This side plate carries one end of a robot arm's shoulder and its gearmotor. One is needed. Keep it light.

All positions are from the shoulder axis, in mm:
- Bearing: flanged, 24 outside diameter, 6 wide, on the axis.
- Rail: 25 high, its middle 164.5 below, with M5 bolts at 40 ahead, 50 behind and 150 behind.
- Gearmotor: output 156 away, toward the rear and 36.5 degrees below level. It has a 24 mm nose and three M6 screws on a 56 mm circle, the first straight behind the output. It must slide 3 each way along the line of centres to tension the chain.
- Two end-stop buffers on M6 screws: 54.5 ahead and behind, 7.3 above.
- Two limit switches, one ahead and one behind, on M3 screws: 76.4 out and 27.6 below, 66.1 out and 5.4 below.

At stall the arm's torque is 140 N·m. The chain then pulls 1.9 kN, and a buffer takes 2.5 kN.

Bearing and gearmotor share one plate, so the chain's 1.9 kN mostly closes within it instead of passing through the frame. It is 6 mm 6061, laser-cut.

The bearing seat is reamed to 23.99 mm for a press fit, with a 0.5 mm lead-in at both ends. The gearmotor's nose and three screws pass through four parallel slots along the line of centres, each giving 3 mm of travel either way. Holes for buffers and switches are tapped in the plate, so no nuts stand behind them.

The foot runs 248 mm along the rail and overlaps its full height. Its outer bolts are 190 mm apart: if this cheek took all 140 N·m, they would see about 740 N.

A window between bearing and rail removes about 0.11 kg. Its 10 mm corners avoid sharp notches.

The part in CadQuery (millimetres):

```python
"""Drive cheek. x runs rearward and y up; the shoulder axis is at (-365, 265)."""

import math
import cadquery as cq


def sin(degrees):
    return math.sin(math.radians(degrees))


def cos(degrees):
    return math.cos(math.radians(degrees))


TUBE = 25
HALF = TUBE / 2
THICK = 6
CLEAR = {3: 3.4, 4: 4.5, 5: 5.5, 6: 6.6, 10: 10.2}  # clearance holes
LEAD_IN = 0.5  # chamfer at both ends of a reamed seat
PITCH = 9.525


def centres(small, large, links):
    """Distance between two sprockets that a chain of so many links fits."""
    free = links - (small + large) / 2
    return PITCH / 4 * (free + math.sqrt(free**2 - 2 * ((large - small) / math.pi) ** 2))


RAIL_Z = 100.5
TAKE_UP = 3  # the gearmotor slides so far each way, to tension its chain
SLEEVE_D = 12
SHOULDER = (-365, 265)
SHOULDER_RANGE = (-120, 46)
CHEEK_BOLTS = (-405, -315, -215)
SMALL_TEETH, SHOULDER_TEETH, SHOULDER_LINKS, SHOULDER_MOTOR_DIP = 10, 48, 64, 36.5
SHOULDER_CENTRES = centres(SMALL_TEETH, SHOULDER_TEETH, SHOULDER_LINKS)
SHOULDER_MOTOR = (SHOULDER[0] + SHOULDER_CENTRES * cos(SHOULDER_MOTOR_DIP), SHOULDER[1] - SHOULDER_CENTRES * sin(SHOULDER_MOTOR_DIP))
MOTOR_NOSE_D = 24
WORM_SCREWS = [(28 * cos(a), 28 * sin(a)) for a in (0, 120, 240)]
SHOULDER_BEARING = 24
SHOULDER_SEAT = SHOULDER_BEARING - 0.01
PEG_R = 55
BUFFER_D = 16
PEG_SWING = (SHOULDER_RANGE[1] - SHOULDER_RANGE[0]) / 2
BUFFER_ANGLE = PEG_SWING + 2 * math.degrees(math.asin((SLEEVE_D + BUFFER_D) / 4 / PEG_R))
BUFFERS = [(SHOULDER[0] + end * PEG_R * sin(BUFFER_ANGLE), SHOULDER[1] - PEG_R * cos(BUFFER_ANGLE)) for end in (-1, 1)]
SWITCH, SWITCH_HOLES, SWITCH_LEVER = (28, 16, 10), [(-11.1, -5.15), (11.1, 5.15)], 2.2  # V3 microswitch, and the height of its pressed leaf
LIMIT_X, LIMIT_Z = PEG_R + SLEEVE_D / 2 + SWITCH_LEVER + SWITCH[1] / 2, SHOULDER[1] - 16.5


def plate(outline, thickness):
    """Flat piece on z = 0. outline: corners, each with its own radius."""
    points = [cq.Vector(x, y) for x, y, _ in outline]
    arcs = []
    for i, (_, _, radius) in enumerate(outline):
        corner = points[i]
        back = (points[i - 1] - corner).normalized()
        ahead = (points[(i + 1) % len(points)] - corner).normalized()
        half = back.getAngle(ahead) / 2
        reach = radius / math.tan(half)
        middle = corner + (back + ahead).normalized() * (radius / math.sin(half) - radius)
        arcs.append([(p.x, p.y) for p in (corner + back * reach, middle, corner + ahead * reach)])

    profile = cq.Workplane("XY").moveTo(*arcs[-1][2])
    for start, middle, end in arcs:
        profile = profile.lineTo(*start).threePointArc(middle, end)
    return profile.close().extrude(thickness)


def make_drive_cheek():
    x, z = SHOULDER
    outline = [(-440, RAIL_Z - HALF, 3), (-192, RAIL_Z - HALF, 3), (-192, 205, 10), (x + 88, z + 22, 10), (x - 88, z + 22, 10), (x - 88, z - 40, 3)]
    window = [(-418, 132, 10), (-300, 132, 10), (-312, 195, 10), (-418, 195, 10)]
    body = plate(outline, THICK).cut(plate(window, THICK))

    # shoulder bearing seat
    body = body.faces(">Z").workplane(origin=(0, 0, 0)).pushPoints([SHOULDER]).hole(SHOULDER_SEAT)
    body = body.edges("%CIRCLE").edges(cq.selectors.RadiusNthSelector(-1)).chamfer(LEAD_IN)

    switches = [(x + end * (LIMIT_X - b), LIMIT_Z + a) for end in (-1, 1) for a, b in SWITCH_HOLES]
    bolts = [(bolt, RAIL_Z) for bolt in CHEEK_BOLTS]
    for points, d in [(bolts, CLEAR[5]), (BUFFERS, 6), (switches, 3)]:
        body = body.faces(">Z").workplane(origin=(0, 0, 0)).pushPoints(points).hole(d)

    # slots for the gearmotor's nose and screws
    x, z = SHOULDER_MOTOR
    screws = [(x + a, z + b) for a, b in WORM_SCREWS]
    for points, d in [([SHOULDER_MOTOR], MOTOR_NOSE_D + 0.5), (screws, CLEAR[6])]:
        slots = cq.Workplane("XY").pushPoints(points).slot2D(2 * TAKE_UP + d, d, -SHOULDER_MOTOR_DIP).extrude(THICK)
        body = body.cut(slots)
    return body


result = make_drive_cheek()
```
